Two equal cranks, one at each end of this shaft, work a walking toy's legs half a turn apart. Measure from midway between two frame plates, whose inner faces are at ±7; they are 0.5 thick and have 3.1 mm holes. Each crank's hub begins at ±7.65 with a square socket, 2.25 across flats and 3.7 deep. An acetal gear with a 3.05 bore, 4 mm long, sits between the plates from −6.5 to −2.5 and drives the shaft. A spring housing passes 4.4 mm from the axis. If the toy jams while its key is forced, the shaft carries 21 N mm and a leg's rod pushes with 14 N at 15.5, or several times that near a dead centre. Oiled once, 20,000 a year.

The shaft needs shoulders, a gripping seat and two squares in line. Cold heading forms all of that from C10C wire without chips; zinc plating follows.

It is 22.3 mm long. The middle is 4 mm across and gives the gear a shoulder at −2.5. The gear's seat is knurled to 3.10 mm, tight in the 3.05 bore. The journals are 3.0, which leaves 0.1 in the plates.

The end squares are 2.3 mm, 0.05 over the sockets, with knurled corners for grip. They are 3.5 long, so the sockets keep 0.2 free at the bottom. Because they are in line, two equal cranks can be pressed on exactly opposed.

The weakest section is the square where the hub begins. There the bending stress is 14 × 7.85/(2.3³/6) = 54 MPa, which leaves room for the harder push near a dead centre.

The model, in OpenSCAD:

```openscad
// Crankshaft.

$fn = 96;
eps = 0.01;

LEAD = 0.3;  // lead-in of pins, spigots and bores
WHEEL_T = 1.8;
PINION_L = 2.8;
CRANK_WHEEL_HUB = 2.2;
END_PLAY = 0.15;
COLLAR_X = -1.9;
SLIP = 0.05;  // a bore slips over the plain shaft and is tight on the knurl
KNURL_GRIP = 0.05;
PLATE_T = 0.5;
PLATE_X = 7;
CRANK_BORE = 3.7;
CRANKSHAFT_D = 4;
CRANK_JOURNAL_D = 3;
CRANK_SQUARE = 2.3;
CRANK_SQUARE_R = 0.5;
CRANK_X = PLATE_X + PLATE_T + END_PLAY;
BORE_ROOM = 0.2;  // under the end of a pressed shank

SHOULDER_X = PLATE_X - END_PLAY;  // the shafts' shoulders
CLUSTER_L = WHEEL_T + PINION_L;
WHEEL_X = COLLAR_X - CLUSTER_L;  // outer face of the crank wheel, the acetal gear on this shaft
CRANKSHAFT_END = CRANK_X + CRANK_BORE - BORE_ROOM;
CRANK_SEAT_X = WHEEL_X + WHEEL_T + CRANK_WHEEL_HUB;  // the shoulder that the crank wheel is pressed up to

// Takes a round shank down to a square between these heights.
module square_down(across_flats, corner, start, end) {
    translate([0, 0, start])
        linear_extrude(end - start + eps)
            difference() {
                circle(across_flats);
                offset(r = corner)
                    square(across_flats - 2 * corner, center = true);
            }
}

// Before its squares are formed.
module crankshaft_profile() {
    journal_r = CRANK_JOURNAL_D / 2;
    knurl_r = (CRANK_JOURNAL_D + SLIP + KNURL_GRIP) / 2;
    point = LEAD + (CRANK_JOURNAL_D - CRANK_SQUARE) / 2;
    polygon([
        [0, -CRANKSHAFT_END],
        [journal_r - point, -CRANKSHAFT_END],
        [journal_r, -CRANKSHAFT_END + point],
        [journal_r, WHEEL_X],
        [knurl_r, WHEEL_X + LEAD],
        [knurl_r, CRANK_SEAT_X],
        [CRANKSHAFT_D / 2, CRANK_SEAT_X],
        [CRANKSHAFT_D / 2, SHOULDER_X],
        [journal_r, SHOULDER_X],
        [journal_r, CRANKSHAFT_END - point],
        [journal_r - point, CRANKSHAFT_END],
        [0, CRANKSHAFT_END]
    ]);
}

difference() {
    rotate_extrude()
        crankshaft_profile();
    for (side = [0, 1])
        mirror([0, 0, side])
            square_down(CRANK_SQUARE, CRANK_SQUARE_R, CRANK_X, CRANKSHAFT_END);
}
```
